An industrial arm is moved by fork truck. Four of these pockets on its iron foot, two for each fork, take the forks.

- Seat: an upright machined face, 150 mm wide and 85 mm high, with two M16 threads, 35 mm deep. They lie 45 mm to either side of the middle and 46 mm above the floor.
- The fork is 150 mm wide and 50 mm thick. It runs level along the face and lifts from below.
- Load: the arm may weigh 1,600 kg and rest on two pockets only, so 8 kN upward on each.
- The pocket may stand out 275 mm from the face and must clear the floor.
- It stays on the arm, in wet grinding dust.
- 6,000 a year.

A fork needs a closed loop of steel, and box tube already is one. I saw 150 mm lengths, as wide as the seat, from S355 tube of 203.2 x 76.2 x 9.53 mm. Bending and welding plate would give the same shape with more work.

The opening is 184 x 57 mm. The M16 heads stand 16 mm into it, which leaves 168 mm for the 150 mm fork and 7 mm over its thickness. The tube's underside is 8 mm above the floor.

With the fork at the outer wall, the load acts about 110 mm from the back wall. If top and bottom walls share the moment, the top one sees 8,000 × 110 / 2 / (150 × 9.53² / 6) = 194 MPa, 55% of the steel's yield.

Two 17.5 mm holes in the back wall take the screws. Opposite them, 34 mm holes let the heads and the driver through. The tube is drilled in a jig, tumbled and painted.

CAD program (FreeCAD, mm):

```python
"""Fork pocket. The seat is the plane x = 0, and z points up. The origin lies midway between the two screws, 46 mm above the floor."""

import FreeCAD as App
import Part
from FreeCAD import Vector

POCKET = (203.2, 76.2, 9.53, 150)
POCKET_SCREWS = 45

wide, high, wall, long = POCKET


def rounded_bar(inset, radius):
    """A bar along y, inset from the outside of the pocket, with rounded long edges."""
    bar = Part.makeBox(wide - 2 * inset, long, high - 2 * inset, Vector(inset, -long / 2, inset - high / 2))
    return bar.makeFillet(radius, [e for e in bar.Edges if e.BoundBox.YLength > long / 2])


part = rounded_bar(0, 2 * wall).cut(rounded_bar(wall, wall))

holes = []
for y in (-POCKET_SCREWS, POCKET_SCREWS):
    # driver holes
    holes.append(Part.makeCylinder(34 / 2, wall + 2.2, Vector(wide + 0.2, y, 0), Vector(-1, 0, 0)))
    # screws
    holes.append(Part.makeCylinder(17.5 / 2, wall + 1.2, Vector(-0.2, y, 0), Vector(1, 0, 0)))

result = part.cut(holes)
Part.show(result)
```
